The rear of a glass-fronted solar module needs a weatherproof, insulating cover. It is bonded by a melting encapsulant film in a vacuum laminator at 145 °C.

Datum: the centre of the glass, y toward the top edge.

- Cover the whole glass, 986 x 1644 mm.
- Near the top, a flat insert 700 x 108 mm, centred at y = 756 mm, stands 0.8 mm above the rest; follow it without a gap.
- Let four conductors, each 8 x 0.2 mm, pass out at x = ±23 and ±42 mm, y = 770 mm. A junction box is later stuck over them and potted.
- Insulate a 1000 V system.
- Stand sun and rain, -40 to 85 °C.
- The module is carried by hand: add little mass.
- 300,000 a year.

A second pane of glass would insulate and keep out weather, but it would add kilograms and could not follow the raised insert. A 0.3 mm polyester film, faced with fluoropolymer against the sun, weighs about 0.7 kg and bends over it.

The sheet is cut flat from the roll and needs no forming tool: the laminator presses it down over the insert, where it slopes 0.8 mm over a 2.5 mm run and the melt fills the wedge beneath. It is laid oversize and trimmed to 986 x 1644 mm along the glass.

Four round-ended slits, 12 x 3 mm, let the conductors through. That gives 2 mm of play at each edge of the ribbon and 1.4 mm on each face, enough to thread them by placing the sheet once. Between neighbouring slits at least 7 mm of film remains.

The part in FreeCAD (millimetres):

```python
"""Backsheet. Laid flat, and pressed over the raised insert in the laminator; melt fills the wedge under its slope.

The origin is at the centre of the glass, but y runs toward the bottom edge, against the brief's: insert and slits lie at negative y.
z runs to the rear, and the flat sheet's inner face lies at z = 0.7.
"""

import FreeCAD as App
import Part
from FreeCAD import Vector

LENGTH, WIDTH = 1650, 992
CELL = 156.75
ROWS = 10
ROW_PITCH = 159
FIELD = (ROWS - 1) * ROW_PITCH + CELL
BUS_W, BUS_GAP = 6, 5
BUS_Y = FIELD / 2 + BUS_GAP + BUS_W / 2
INNER_X, OUTER_X = 23, 42  # the lead-outs, which are the brief's four conductors, from the middle line
STRIP_L, STRIP_W, STRIP_T, STRIP_OVER = 700, 108, 0.1, 8
BACK_T = 0.3
REAR_T = 0.7
PATCH_T = 0.7
SWELL, SWELL_RUN = STRIP_T + PATCH_T, 2.5  # the raised insert is an insulating strip with a patch of encapsulant on it, and reaches under the whole junction box
GLASS_INSET = 3
PANE = (WIDTH - 2 * GLASS_INSET, LENGTH - 2 * GLASS_INSET)
SLIT = (12, 3)  # round each lead-out
BOX_Y = -745
WINDOW_Y = -25
SLIT_Y = BOX_Y + WINDOW_Y
SLIT_PLACES = [(x, SLIT_Y) for x in (-OUTER_X, -INNER_X, INNER_X, OUTER_X)]
STRIP_Y = STRIP_W / 2 - STRIP_OVER - BUS_Y


def openings(size, places, height):
    length, width = size
    r = width / 2
    h = length / 2 - r
    slot = Part.Wire([
        Part.LineSegment(Vector(-h, -r, 0), Vector(h, -r, 0)).toShape(),
        Part.Arc(Vector(h, -r, 0), Vector(h + r, 0, 0), Vector(h, r, 0)).toShape(),
        Part.LineSegment(Vector(h, r, 0), Vector(-h, r, 0)).toShape(),
        Part.Arc(Vector(-h, r, 0), Vector(-h - r, 0, 0), Vector(-h, -r, 0)).toShape(),
    ])
    solid = Part.Face(slot).extrude(Vector(0, 0, height))
    return [solid.translated(Vector(x, y, 0)) for x, y in places]


def rectangle(length, width, y, z):
    a, b = length / 2, width / 2
    return Part.makePolygon([
        Vector(-a, y - b, z),
        Vector(a, y - b, z),
        Vector(a, y + b, z),
        Vector(-a, y + b, z),
        Vector(-a, y - b, z),
    ])


def pane(thickness):
    layer = Part.makeBox(PANE[0], PANE[1], thickness, Vector(-PANE[0] / 2, -PANE[1] / 2, 0))
    foot = rectangle(STRIP_L + 2 * SWELL_RUN, STRIP_W + 2 * SWELL_RUN, STRIP_Y, thickness)
    top = rectangle(STRIP_L, STRIP_W, STRIP_Y, thickness + SWELL)
    swell = Part.makeLoft([foot, top], True, True)
    return layer.fuse(swell).removeSplitter()


sheet = pane(REAR_T + BACK_T).cut(pane(REAR_T))
for slit in openings(SLIT, SLIT_PLACES, REAR_T + BACK_T + SWELL):
    sheet = sheet.cut(slit)

result = sheet
Part.show(result)
```
